The rear end of a robot's spring balancer needs a closure that also helps with service.

- It fits a steel tube, 164 outside, with an internal M146 x 2 thread 20 deep at its end.
- The spring doesn't push on it in service.
- The pull rod's end, M20, stands 2 mm inside the tube's end face. When the rod's eye is unpinned it moves 2.6 mm outward, and must not touch.
- To pin the eye again, a fitter must push the rod back those 2.6 mm against 1.2 kN, with the closure in place and only hand tools.
- Dust and splashes must stay out, also when that job is done.
- 300 a year.

Its one real load is the service push, so light 6061 bar is enough, turned with the tube's own M146 x 2 thread. The threaded skirt reaches 16 into the tube, with a 4 mm undercut so that the 158 flange seats flat.

The inside is hollowed to 130, with its floor 2 mm beyond the tube's end. The rod's end stops 1.4 short of it when the eye is unpinned.

The push comes from an M12 set screw in a thread through the centre. It travels 4 mm in all: 1.4 to touch the rod and 2.6 to move it. The web is 12 thick, so 8 mm of thread still holds at the end, and 1.2 kN bends the web to about 17 MPa. Backed off, a 12 mm screw lies flush and closes the hole. Two 6 mm holes on a 100 circle take a pin spanner.

The model, in FreeCAD:

```python
"""Balancer cap. Z points out of the tube, whose end face is z = 245."""

import math

import FreeCAD as App
import Part
from FreeCAD import Vector

POINT = math.tan(math.radians(90 - 140 / 2))  # of a carbide drill


def polar(r, angle):
    return r * math.cos(math.radians(angle)), r * math.sin(math.radians(angle))


def ring(pcd, count):
    return [polar(pcd / 2, k * 360 / count) for k in range(count)]


def broken(profile):
    """Corners (diameter, z) of a turned profile; a third number chamfers that corner. Gives (radius, z)."""
    plain, points = [(p[0] / 2, p[1]) for p in profile], []
    for k, (corner, here) in enumerate(zip(profile, plain)):
        if len(corner) < 3:
            points.append(here)
            continue
        for other in (plain[k - 1], plain[(k + 1) % len(plain)]):
            f = corner[2] / math.dist(here, other)
            points.append((here[0] + (other[0] - here[0]) * f, here[1] + (other[1] - here[1]) * f))
    return points


def turned(profile):
    points = [Vector(r, 0, z) for r, z in broken(profile)]
    section = Part.Face(Part.makePolygon(points + points[:1]))
    return section.revolve(Vector(0, 0, 0), Vector(0, 0, 1), 360)


def drill(at, start, end, d):
    """What blind holes at these points take away, from one level down to another."""
    tool = turned([(0, start + 0.5), (d, start + 0.5), (d, end), (0, end - POINT * d / 2)])
    return [tool.translated(Vector(x, y, 0)) for x, y in at]


CAN_REAR = 245
CAP_THREAD = 146
CAP_SPIGOT = 16
BALANCER_CAP = [(0, CAN_REAR + 14), (130, CAN_REAR + 14, 3), (130, CAN_REAR + 8), (158, CAN_REAR + 8, 3), (158, CAN_REAR), (CAP_THREAD - 4, CAN_REAR),
                (CAP_THREAD - 4, CAN_REAR - 4), (CAP_THREAD, CAN_REAR - 4), (CAP_THREAD, CAN_REAR - CAP_SPIGOT, 1.5), (130, CAN_REAR - CAP_SPIGOT, 0.5),
                (130, CAN_REAR + 2), (0, CAN_REAR + 2)]
CAP_SPANNER_HOLES = drill(ring(100, 2), BALANCER_CAP[0][1], BALANCER_CAP[0][1] - 6, 6)
JACK = (12, 12)  # it lies flush and shuts the cap; turned in, it pushes the rod back against the spring until the eye's pin goes in or out free
CAP_JACK_THREAD = Part.makeCylinder(JACK[0] / 2, BALANCER_CAP[0][1] - BALANCER_CAP[-1][1] + 1, Vector(0, 0, BALANCER_CAP[-1][1] - 0.5))

result = turned(BALANCER_CAP)
for tool in [*CAP_SPANNER_HOLES, CAP_JACK_THREAD]:
    result = result.cut(tool)
Part.show(result)
```
